- Half of a two-bladed lifting rotor on a small drone. It turns anticlockwise seen from above.
- Pivot: a shoulder screw 5.4 mm from the rotor's axis, shoulder 2.4 x 3.7 mm, head 4.4 x 0.9. The shoulder bottoms on the flat top of the motor. The second blade's screw is 10.8 mm away.
- Spin throws the blade out straight. For packing, both blades swing 90° and lie parallel, one edge over the other.
- Rotor diameter 140 mm; the next rotor's axis is 154 mm away.
- Thrust: 0.5 N per blade at full power. Speed: up to 10,200 rpm.
- It will hit furniture and should survive most of it.
- 800,000 a year.

Knocks rule out a brittle plastic, so the blade is moulded in PA6, which bends and comes back. It weighs about 0.8 g with its centre some 32 mm from the axis. At 10,200 rpm it pulls with 0.0008 × 0.032 × 1,068² = 29 N. The neck just outside the boss has about 6.4 mm², so the pull alone gives some 5 MPa. Lift bends the neck as well: 0.5 N, centred some 40 mm further out, makes 20 N mm. The neck's section modulus is about 1 mm³, so this adds some 20 MPa. The total of about 25 MPa is still under the 40 MPa or so at which moist PA6 yields.

The root boss has a 2.55 mm hole for the 2.4 mm shoulder. A counterbore leaves 3.55 mm under the head, so the screw can be tightened and the blade still has 0.15 mm of end play to swing.

The chord is widest, 16.7 mm (15.8 mm seen from above), at 28 mm from the pivot. The pitch falls from about 20° at 19 mm to 14° at the tip, because the air meets the outer part faster. Thickness falls from 1.3 to 0.7 mm, which keeps mass away from the tip. The edges are 0.5 mm thick, so that they fill in the mould. The tip is clipped at a slant.

CAD program (build123d, mm):

```python
"""Blade B."""

import math
from functools import cache
from build123d import *

DRAFT = 1.0
PIN_DRAFT = 0.75
BOSS_H = 4.5
SHOULDER_D = 2.4
SHOULDER_H = 3.7
BLADE = [  # along the blade; leading edge across and high; trailing edge across and high; thickness
    (1.5, 2.2, 3.5, -2.2, 3.1, 1.3), (6, 4.3, 4.0, -4.8, 2.0, 1.3), (11.5, 5.4, 4.6, -6.9, 0.6, 1.2), (19, 5.9, 4.8, -9.0, -0.7, 1.1),
    (28, 5.7, 4.1, -10.1, -1.2, 1.0), (37, 4.8, 3.2, -10.2, -1.4, 0.9), (46, 3.5, 2.4, -9.6, -1.4, 0.8), (56, 1.9, 1.6, -7.9, -1.1, 0.8), (66, 0.2, 0.7, -4.8, -0.5, 0.7)]
BLADE_TIP = [(-5, -14), (62.3, -14), (62.6, -6.2, 2.5), (65.2, -0.4, 1.2), (58, 8), (-5, 8)]
CAMBER, EDGE = 0.05, 0.5
CUT, KEEP = Mode.SUBTRACT, Mode.INTERSECT


def corners_of(points):
    """Each corner with its radius and the directions of the sides that meet there."""
    at = [Vector(*p[:2]) for p in points]
    return [(b, p[2] if len(p) > 2 else 0, (b - a).normalized(), (c - b).normalized()) for p, a, b, c in zip(points, at[-1:] + at, at, at[1:] + at[:1])]


def inset(points, by):
    """The outline moved inward."""
    hand = math.copysign(1, sum(a[0] * b[1] - b[0] * a[1] for a, b in zip(points, points[1:] + points[:1])))
    moved = []
    for at, r, before, after in corners_of(points):
        p = at + Vector(0, 0, hand).cross(before + after) * (by / (1 + before.dot(after)))
        moved.append((p.X, p.Y, r and max(r - by * math.copysign(1, hand * before.cross(after).Z), 0.15)))
    return moved


def sketch(points, height=0, on=Plane.XY):
    """A polygon with rounded corners."""
    runs = []
    for at, r, before, after in corners_of(points):
        half = math.acos(min(before.dot(after), 1)) / 2
        reach = r * math.tan(half)
        runs.append((at - before * reach, at + (after - before).normalized() * (r / math.cos(half) - r), at + after * reach) if r else (at,))
    edges = []
    for run, following in zip(runs, runs[1:] + runs[:1]):
        edges += [Edge.make_three_point_arc(*run)] if len(run) == 3 else []
        edges.append(Edge.make_line(run[-1], following[0]))
    return on.offset(height) * Face(Wire(edges))


def slope(length, draft):
    return abs(length) * math.tan(math.radians(draft))


def drafted(points, z0, z1, draft=DRAFT, on=Plane.XY):
    """An outline at z0 that narrows by its draft on the way to z1."""
    return Solid.make_loft([sketch(p, z, on).outer_wire() for p, z in ((points, z0), (inset(points, slope(z1 - z0, draft)), z1))], ruled=True)


def pads(outlines, z0, z1, draft=DRAFT, on=Plane.XY, mode=Mode.ADD):
    """Feature: drafted pads or pockets."""
    add([drafted(points, z0, z1, draft, on) for points in outlines], mode=mode)


def pad(points, z0, z1, draft=DRAFT, on=Plane.XY, mode=Mode.ADD):
    pads([points], z0, z1, draft, on, mode)


def peg(x, y, d, z0, z1, draft=PIN_DRAFT, on=Plane.XY):
    """A round of diameter d at z0 that narrows by its draft on the way to z1."""
    base = Plane(on.from_local_coords((x, y, z0)), x_dir=on.x_dir, z_dir=on.z_dir * math.copysign(1, z1 - z0))
    return Solid.make_cone(d / 2, d / 2 - slope(z1 - z0, draft), abs(z1 - z0), base) if draft else Solid.make_cylinder(d / 2, abs(z1 - z0), base)


def pegs(places, d, z0, z1, draft=PIN_DRAFT, on=Plane.XY, mode=Mode.ADD):
    """Feature: drafted bosses or holes."""
    add([peg(x, y, d, z0, z1, draft, on) for x, y in places], mode=mode)


def holes(places, d, z0, z1, draft=0, on=Plane.XY):
    pegs(places, d, z0, z1, draft, on, CUT)


def lathe(profile, mode=Mode.ADD):
    """Feature: a profile of (radius, z) revolved about z."""
    revolve(sketch(profile, 0, Plane.XZ), Axis.Z, mode=mode)


ORIGIN = [(0, 0)]


def blade_arc(row, lift, past=0):
    """Three points across the blade: trailing edge, middle and leading edge, lift half thicknesses off the camber line."""
    u, lead, lead_z, trail, trail_z, thick = row
    mid_z = (lead_z + trail_z) / 2 + CAMBER * (lead - trail)
    rise = (lead_z - trail_z) / (lead - trail) * past
    return [Vector(u, trail - past, trail_z - rise + lift * EDGE / 2), Vector(u, (lead + trail) / 2, mid_z + lift * thick / 2), Vector(u, lead + past, lead_z + rise + lift * EDGE / 2)]


@cache
def make_blade_b():
    """Turns anticlockwise seen from above. The origin is on the pivot, at the foot of the boss; the blade runs along +x, and the rotor's axis is at x = -5.4."""
    sections = []
    for row in BLADE:
        top, under = blade_arc(row, 1), blade_arc(row, -1)
        sections.append(Face(Wire([Edge.make_three_point_arc(*top), Edge.make_line(top[2], under[2]), Edge.make_three_point_arc(*under[::-1]), Edge.make_line(under[0], top[0])])))
    with BuildPart() as blade:
        loft(sections)
        pad(BLADE_TIP, -4, 7, 0, mode=KEEP)
        lathe([(0, 0), (2.75, 0), (2.8, 2.2), (3.25, 2.6), (3.25, BOSS_H, 0.3), (0, BOSS_H)])
        holes(ORIGIN, 4.7, SHOULDER_H - 0.15, BOSS_H + 1)
        holes(ORIGIN, SHOULDER_D + 0.15, 0, BOSS_H)
    return blade.part


result = make_blade_b()
```
